Design the shell of the large hatch on a survey boat. It covers an instrument well and a battery opening, and carries a camera and an antenna. 300 a year; rain, spray and sun.

Datum: x to port, y aft, z up from the ground line. The deck is flat at z = 238, to about x = ±167 and from y = -96 to 544; its forward corners are cut off, from (±99, -96) to (±167, -35). Under the hatch lie a plate 270 mm square centred on y = 70, with its corners cut off by 45 mm, a coaming out to x = ±142, y = 208 to 485, and cables up to z = 285.

- Hinge pins: y = 508, z = 245, x = ±88. Each leaf has two M4 screws 26 mm apart, 19 mm from the pin.
- Hold-down knobs, M6: x = ±118, y = 228. Each draws a post, bonded under the hatch's top, onto the coaming at z = 250.
- Seal: under a frame that is bonded inside the rim, 7 mm above the deck.
- Camera, 129 mm base: y = 288, three M4 on a 90 mm circle.
- Antenna, 88 mm flange: y = 422, four M4 on a 76 mm circle.

Both need a 16 mm lead hole.

The hatch is a wide, shallow box that stands out in the sun, so I vacuum form it in ASA with a 2.2 mm wall.

It spans x = ±160 and y = -88 to 502, with its forward corners cut off like the deck's. That covers plate and coaming and leaves a strip inside the rim for a seal. The rim stops 2 mm above the deck and the posts bear on the coaming, so the shell itself never touches down. The top is at z = 301; its underside, at 298.8, clears the cables by about 14 mm, and the underside of the antenna's recess, at 293.8, by about 9 mm.

The sides lean in by 10 degrees so that the shell leaves its tool, and the hinge leaves lie on the aft one. A sloping shoulder 25 mm wide joins sides to top, with round edges that hot sheet can follow.

The camera stands on the flat top. The antenna sits in a recess 5 mm deep, which is open aft, over the shoulder. Hot sheet can't follow sharp edges, so the recess's edges have a radius of 5 mm. On its 45-degree sides each round reaches about 2.1 mm past the edge, which leaves about 5 mm to the camera's base and 7 mm to the antenna's flange. The knobs pass through 8 mm holes, loose enough for an M6 stud to find its nut.

The part in CadQuery (millimetres):

```python
"""Main hatch."""

import math
import cadquery as cq

WALL = 2.2
PLINTH_Z = 238
HATCH_DRAFT = 10
HATCH_GAP = 2
MAIN_PLAN = [(94, -88, 22), (160, -30, 30), (160, 502, 22)]
MAIN_SHOULDER_Z, MAIN_TOP_Z, MAIN_CHAMFER = 283, 301, 25
RECESS_PLAN, RECESS_Z, RECESS_R = [(0, 328, 52), (152, 520, 12)], 296, 5  # the radius is the outer face's, at floor and brow
MAIN_KNOB = (118, 228)
CAMERA_Y = 288
GNSS_AFT_Y = 422
SIDES = (1, -1)
CLEAR = {3: 3.4, 4: 4.5, 5: 5.5, 6: 6.6}  # clearance holes
STUD_HOLE = 8
LEAD_HOLE = 16
HINGE_SCREW_LINE = 19  # from the pin
MAIN_HINGE_X = 88
LEAF_T = 7
LEAF_PITCH = 26
GNSS_PCD = 76
CAMERA_PCD = 90
BEDDING = 0.2  # a line of sealant


def sin(degrees):
    return math.sin(math.radians(degrees))


def cos(degrees):
    return math.cos(math.radians(degrees))


def tan(degrees):
    return math.tan(math.radians(degrees))


def both(half):
    """A whole plan, anticlockwise, from its port half."""
    return [*half, *[(-x, y, r) for x, y, r in reversed(half) if x]]


def outline(plan, inset=0.0, wall=0.0, least=10.0):
    """Lines and tangent arcs round a convex plan whose sides are set in by inset, and by wall more."""
    count = len(plan)
    points = [cq.Vector(x, y, 0) for x, y, _ in plan]
    ways = [(points[(k + 1) % count] - points[k]).normalized() for k in range(count)]
    arcs = []
    for k, (point, (_, _, radius)) in enumerate(zip(points, plan)):
        before, after = ways[k - 1], ways[k]
        sine = before.cross(after).z
        corner = point + (after - before) * ((inset + wall) / sine)
        radius = max(radius - inset, min(radius, least)) - wall
        half = math.atan2(sine, before.dot(after)) / 2
        crown = corner + (after - before).normalized() * (radius * (1 / math.cos(half) - 1))
        reach = radius * math.tan(half)
        arcs.append((corner - before * reach, crown, corner + after * reach))
    edges = []
    for k, arc in enumerate(arcs):
        edges.append(cq.Edge.makeThreePointArc(*arc))
        edges.append(cq.Edge.makeLine(arc[2], arcs[(k + 1) % count][0]))
    return cq.Wire.assembleEdges(edges)


def is_level(edge, z):
    return all(abs(edge.positionAt(t).z - z) < 0.01 for t in (0, 0.5, 1))


def mound(plan, levels, wall=0.0):
    """A drafted form on a plan, through levels (inset, z, edge radius) from its foot to its crown, upward or downward.
    With wall it is the room under a skin that thick."""
    way = math.copysign(1, levels[-1][1] - levels[0][1])
    slopes = [(b[0] - a[0]) / abs(b[1] - a[1]) for a, b in zip(levels, levels[1:])]
    wires, heights = [], []
    for k, (inset, z, _) in enumerate(levels):
        slope = slopes[max(k - 1, 0)]
        if k == 0:
            rise = -1 if wall > 0 else 0
        elif k == len(slopes):
            rise = -wall
        else:
            rise = wall * (math.hypot(1, slopes[k]) - math.hypot(1, slope)) / (slope - slopes[k])
        more = wall * math.hypot(1, slope) + rise * slope
        heights.append(z + way * rise)
        wires.append(outline(plan, inset, more).moved(cq.Location((0, 0, heights[-1]))))
    form = cq.Workplane(obj=cq.Solid.makeLoft(wires, True)).clean()
    for z, (_, _, radius) in zip(heights, levels):
        if radius:
            form = form.edges().filter(lambda e: is_level(e, z)).fillet(radius - wall)
    return form


def main_hatch_form(wall):
    lean = (MAIN_SHOULDER_Z - PLINTH_Z - HATCH_GAP) * tan(HATCH_DRAFT)
    levels = [(0, PLINTH_Z + HATCH_GAP, 0), (lean, MAIN_SHOULDER_Z, 5), (lean + MAIN_CHAMFER, MAIN_TOP_Z, 6)]
    recess = mound(both(RECESS_PLAN), [(-3, MAIN_TOP_Z + 3, 0), (MAIN_TOP_Z - RECESS_Z, RECESS_Z, RECESS_R)], -wall)
    form = mound(both(MAIN_PLAN), levels, wall).cut(recess)
    # The brow, taken at its forward end; the round follows it over the shoulder and along the floor's open end
    brow = cq.Vertex.makeVertex(0, 360, MAIN_TOP_Z - wall)
    return form.edges().sort(lambda e: e.distance(brow))[0].fillet(RECESS_R - wall)


def pierce(seat, diameter):
    """Cutters for holes through a shell, at the points of a workplane lying WALL + 1 under its face."""
    return seat.circle(diameter / 2).extrude(WALL + 2)


def make_main_hatch():
    hatch = main_hatch_form(0).cut(main_hatch_form(WALL))

    # Hinge screws, square to the drafted aft face
    pin_y = MAIN_PLAN[-1][1] - (LEAF_T - HATCH_GAP) * tan(HATCH_DRAFT) + (LEAF_T + BEDDING) / cos(HATCH_DRAFT)
    pins = cq.Plane(origin=(0, pin_y, PLINTH_Z + LEAF_T), xDir=(-1, 0, 0), normal=(0, cos(HATCH_DRAFT), sin(HATCH_DRAFT)))
    leaves = cq.Workplane(pins).workplane(offset=-LEAF_T - BEDDING - WALL - 1)
    screws = [(a * MAIN_HINGE_X + b * LEAF_PITCH / 2, HINGE_SCREW_LINE) for a in SIDES for b in SIDES]
    hatch = hatch.cut(pierce(leaves.pushPoints(screws), CLEAR[4]))

    # Knobs
    top_z = MAIN_TOP_Z - WALL - 1
    knobs = cq.Workplane(origin=(0, 0, top_z)).pushPoints([(side * MAIN_KNOB[0], MAIN_KNOB[1]) for side in SIDES])
    hatch = hatch.cut(pierce(knobs, STUD_HOLE))

    # Camera on the top, GNSS aerial in the recess: a lead hole in a ring of screws
    for y, z, pcd, count, start in (
        (CAMERA_Y, top_z, CAMERA_PCD, 3, 90),
        (GNSS_AFT_Y, RECESS_Z - WALL - 1, GNSS_PCD, 4, 45),
    ):
        hatch = hatch.cut(pierce(cq.Workplane(origin=(0, y, z)), LEAD_HOLE))
        ring = cq.Workplane(origin=(0, y, z)).polarArray(pcd / 2, start, 360, count)
        hatch = hatch.cut(pierce(ring, CLEAR[4]))
    return hatch


result = make_main_hatch()
```
